- Supports the far end of a folding lock's bolt, beyond the tongue that the bolt holds.
- Datum: the key's axis; y to the back, z up, x along the bolt.
- Room: x = 25 to 30.5, y ±16.5, z -13.5 to 15.5, in the closed end of a steel box whose inner edges all have a 5 mm radius.
- The box has two mortises through its lower corner, with flat floors at z = -13.5. They are 7.4 mm wide and 2.5 mm high, centred at y = -8.65 and 4.35. Their ends are half-round, which leaves 4.9 mm of each floor flat.
- The works beside it, up to x = 24.9, keep it from moving back.
- Bolt: 5 mm thick about y = -2.15, z = -8.5 to -0.5; its tip, rounded by 1 mm, reaches x = 27.5.
- Load: 5 kN downward from the bolt.
- Damp, salty air; 100,000 a year.

The bolt's load has to reach the box's floor, but a plain plate would ride up on the rounded corner. This plate therefore stands on two feet, 5.5 mm wide and 1.3 mm high, in the flat mortises; with its 0.6 mm corners, each foot bears on 4.3 mm, within the 4.9 mm of flat floor. They are off centre with the bolt, so the plate goes in one way only.

It is stamped from 16MnCr5, 3.5 mm thick, case-hardened and zinc-plated. Two half-sheared studs, 5 mm across and 2 mm high, fill the rest of the 5.5 mm to the end wall without a second part. Sides and top stay 1.7 mm inside the box's walls, with 5 mm corners, to clear its radii.

The window is 8.4 x 8.8 mm, and its sill lies 0.1 mm under the bolt. The strip below it is 3.6 mm deep: 2,500 N / (3.6 x 3.5 mm) = 200 MPa in shear on each side. Only 1.5 mm of the bolt's flat rests on it: 5,000 / (5 x 1.5) = 670 MPa, for a pull test to prove.

The model, in CadQuery:

```python
"""Keeper. It bears the bolt beyond the tongue: its feet stand in the mortises of the armour, the steel box, and its studs against the end wall.
Drawn lying flat: x here is the brief's y, y is its z, and z is its x less 25 mm."""

import cadquery as cq

GAP, FIT = 0.1, 0.25  # FIT: the play beside a cast, drawn or moulded face
BARS = 6
BAR_T = 5.5
LAYER, STACK_X = 8.6, 0.5  # pitch of the bars, and middle of their stack
BAR_X = [STACK_X + (k - (BARS - 1) / 2) * LAYER for k in range(BARS)]
ARMOUR_T, ARMOUR_R, ARMOUR_Y, ARMOUR_END, ARMOUR_FOOT, ARMOUR_TOP = 2.5, 7.5, 19, 33, -16, 18
PLATE_T = 3.5
KEEPER_INSET = 1.7
KEEPER_R = 5
FOOT_W = 5.5
FOOT_H = 1.3
FOOT_PITCH = 13
FOOT_R = 0.6
STUD_D, STUD_AT = 5, [(-7, 7.5), (7, 7.5)]  # its half-sheared studs
FLOOR_Z = ARMOUR_FOOT + ARMOUR_T
GATE_W = BAR_T + 2 * FIT
KEEPER_X = BAR_X[-1] + GATE_W / 2
STUD_H = ARMOUR_END - ARMOUR_T - KEEPER_X - PLATE_T
CUP_Y = 0.5
BOLT_T = 5
BOLT_PLAY = 0.15
NOSE_Z, NOSE_H, WINDOW = -4.5, 8, (8.4, 8.8, 1.5)  # the bolt's nose, and its window in the keeper
BOLT_Y = CUP_Y - BOLT_PLAY - BOLT_T / 2
FEET_Y = [BOLT_Y - FOOT_PITCH / 2, BOLT_Y + FOOT_PITCH / 2]


def window():
    """The bolt's nose lies just over the sill of its window."""
    width, height, radius = WINDOW
    sill = NOSE_Z - NOSE_H / 2 - GAP
    return (
        cq.Workplane("XY")
        .center(BOLT_Y, sill + height / 2)
        .rect(width, height)
        .extrude(PLATE_T)
        .edges("|Z")
        .fillet(radius)
    )


def keeper_blank():
    """Cut back from the armour's drawn corners, it rises at a slant from each foot; its feet are off centre, so that it goes in one way only."""
    inset = ARMOUR_T + KEEPER_INSET
    y, sill, hip, top = ARMOUR_Y - inset, FLOOR_Z + FOOT_H, ARMOUR_FOOT + ARMOUR_R, ARMOUR_TOP - inset
    feet = [(at + side * FOOT_W / 2, z) for at in FEET_Y for side, z in ((-1, sill), (-1, FLOOR_Z), (1, FLOOR_Z), (1, sill))]
    return (
        cq.Workplane("XY")
        .polyline([(-y, hip), *feet, (y, hip), (y, top), (-y, top)])
        .close()
        .extrude(PLATE_T)
        .edges("|Z exc (<X or >X)")
        .fillet(FOOT_R)
        .edges("|Z and (<X or >X)")
        .fillet(KEEPER_R)
        .cut(window())
    )


studs = cq.Workplane("XY").pushPoints(STUD_AT).circle(STUD_D / 2).extrude(STUD_H)

result = keeper_blank().cut(studs).union(studs.translate((0, 0, PLATE_T)))
```
